A driven roller turns on this fixed axle. Measure along it from the inner face of the frame's inner wall.

The wall has a recess 42.5 mm across and 4 mm deep, then a 35 mm bore to 11.5 mm. A removable side plate, from 146 to 158 mm, has a 30 mm bore. The roller's two bearings have 35 mm bores and sit at 14 to 44 mm and 106.5 to 134.5 mm. A hardened support ring follows, up to 137 mm. Two spacers, from 11.8 to 14 mm and from 44 to 106.5 mm, pass side force on to the wall, and the stack has 0.3 mm of end play. The axle must hold this stack of rings against the wall, in both directions.

On the side plate lies a locking plate, nominally from 158 to 161 mm, whose straight edge is 11.6 mm from the axle's centre. It must stop rotation but take no end load, though it can lie almost 1 mm in or out.

At full drive torque the bearings press with 43 kN and 19 kN, the same way. The axle goes in from the inner side and the roller from the outer. 800 a year.

Bending decides the steel. The wall carries 41 kN, 21 mm from the inner bearing's middle, so the moment is 0.86 kN m. On 35 mm that is 205 MPa. Hardened and tempered 42CrMo4 has ample reserve, and its ground surface suits the bearing rings.

I turn it with a head 42 mm across and 3.6 mm thick, which sinks into the recess and stops the axle moving outward. A circlip groove, 33 mm across and 1.6 mm wide, starts at 137 mm and closes the stack. Side force thus stays at the inner wall, and the side plate's position does not matter.

The journal is 34.98 mm. Beyond the groove it drops to 29.98 mm over a cone that leads the roller on.

A milled slot with its flat 11.5 mm from the centre takes the locking plate. It is 5.5 mm wide, from 157 to 162.5 mm, and leaves 1 mm on the inner side of the plate and 1.5 mm on the outer. On the outer side 1 mm would be too little: the axle can slip 0.4 mm inward, by the stack's 0.3 mm of end play and the circlip's 0.1 mm in its groove, which would leave 0.6 mm for a plate that can lie almost 1 mm out. With 1.5 mm, 1.1 mm is left, and the plate takes no end load.

The model, in build123d:

```python
"""Axle.

z = 0 is the floor of the wall's recess, 4 mm outward of the wall's inner face; x is measured from the machine's middle.
"""

from build123d import *

FRAME_X = 310  # outer face of a side plate
WALL_X = 152  # inner face of an inner wall
AXLE_END_D, AXLE_TO = 30, FRAME_X + 6
AXLE_D, AXLE_PLAY, AXLE_STEP_X, AXLE_HEAD, AXLE_HEAD_X = 35, 0.02, 294, (42, 3.6), WALL_X + 4
AXLE_CHAMFER, SLOT_PLAY = 0.8, (1, 1.5)  # inside and outside the keeper: its slot takes up the scatter of the bay's width and, outside, the axle's slip of 0.4
OUTER_BEARING, OUTER_BEARING_X = (AXLE_D, 72, 28), 258.5  # 22207-2RS locates the roller
CLIP_X = OUTER_BEARING_X + OUTER_BEARING[2]
SUPPORT_RING = (45, 35.1, 2.5)  # DIN 988 gives the axle's circlip a sharp face to bear on
AXLE_CLIP, AXLE_CLIP_X = (1.5, 33, 1.6, 3.9, 5.6), CLIP_X + SUPPORT_RING[2]  # DIN 471: thickness, groove diameter, groove width, ring width, lug height
KEEPER_T = 3
KEEPER_FLAT = 11.5
UP = (Align.CENTER, Align.CENTER, Align.MIN)


def turned(profile):
    """A piece turned about z from its half section, given as (r, z)."""
    with BuildPart() as piece:
        with BuildSketch(Plane.XZ):
            Polygon(*profile, align=None)
        revolve(axis=Axis.Z)
    return piece.part


def flat_ring(outside, bore, thickness):
    with BuildPart() as ring:
        Cylinder(outside / 2, thickness, align=UP)
        Hole(bore / 2)
    return ring.part


def from_x(zero, profile):
    """A half section given as (r, x) on the right side, with z = 0 put at x = zero."""
    return [(r, x - zero) for r, x in profile]


def axle_outside():
    """From the outer end to the back of the head; z = 0 bears on the wall. The cone leads the roller on."""
    end, fit, head, back = (AXLE_END_D - AXLE_PLAY) / 2, (AXLE_D - AXLE_PLAY) / 2, AXLE_HEAD[0] / 2, AXLE_HEAD_X - AXLE_HEAD[1]
    return from_x(AXLE_HEAD_X, [
        (end - AXLE_CHAMFER, AXLE_TO), (end, AXLE_TO - AXLE_CHAMFER), (end, AXLE_STEP_X + fit - end), (fit, AXLE_STEP_X),
        (fit, AXLE_HEAD_X), (head, AXLE_HEAD_X), (head, back + 0.5), (head - 0.5, back),
    ])


outside, (_, groove, slot, _, _) = axle_outside(), AXLE_CLIP
with BuildPart() as axle:
    add(turned([(0, outside[0][1]), *outside, (0, outside[-1][1])]))
    with Locations((0, 0, AXLE_CLIP_X - AXLE_HEAD_X)):
        add(flat_ring(AXLE_HEAD[0], groove, slot), mode=Mode.SUBTRACT)  # the circlip's groove
    with Locations((KEEPER_FLAT, 0, FRAME_X - AXLE_HEAD_X - SLOT_PLAY[0])):
        Box(AXLE_D, AXLE_D, KEEPER_T + sum(SLOT_PLAY), align=(Align.MIN, Align.CENTER, Align.MIN), mode=Mode.SUBTRACT)  # the keeper's slot

result = axle.part
```
